- Keeps two batteries from sliding forward or back in a steel box; one part in front of them, one behind.
- The batteries stand side by side on the floor. The row is 302 long, 98 deep and 95 high, and weighs 7 kg.
- Datum: the battery face, the floor, and the joint between the two batteries.
- Behind the row a circuit board starts 5 from the face, with its underside 6.5 above the floor. Two of its posts stand 10 from the face, 85 to each side of the joint.
- In front, 29 mm are free to the box wall.
- A steel strap runs over the top of the row, is bolted to the floor at both ends, and holds the batteries down.
- Load: 340 N when the machine hits a stump.
- Dry and dusty, with vibration.
- Quantity: 800 a year, two per machine.

The strap keeps the batteries from tipping, so they need a low stop, not a tray. An angle of 1.5 mm S235, laser-cut and bent once, does it, and the same piece serves front and rear.

Both legs are 15 mm. The upright stands 0.2 mm from the batteries, and the foot points away from them. At the rear it slips under the circuit board with 5 mm to spare.

The angle is 150 long and centred on the joint, so it holds both batteries and ends 8 mm short of the board's posts.

If the whole 340 N pressed on the top edge, the bend would see 340 × 14.25 = 4.8 N m at the foot, on a section modulus of 56 mm³. That is 86 MPa, well below yield. The foot is welded to the floor, so nothing can shake loose.

The part in CadQuery (millimetres):

```python
"""Battery cleat. An angle that stands on z = 0, with its back at y = 0. The battery face lies at y = -0.2, the joint between the batteries at x = 0."""

import cadquery as cq

SKIN = 1.5  # sheet thickness
CLEAT_L = 150
CLEAT_LEG = 15

bend = 2 * SKIN  # outside radius; the inside radius is SKIN

cleat = (
    cq.Workplane("YZ")
    .moveTo(0, CLEAT_LEG)
    .lineTo(0, bend)
    .tangentArcPoint((bend, 0), relative=False)
    .lineTo(CLEAT_LEG, 0)
    .lineTo(CLEAT_LEG, SKIN)
    .lineTo(bend, SKIN)
    .tangentArcPoint((SKIN, bend), relative=False)
    .lineTo(SKIN, CLEAT_LEG)
    .close()
    .extrude(CLEAT_L / 2, both=True)
)

result = cleat
```
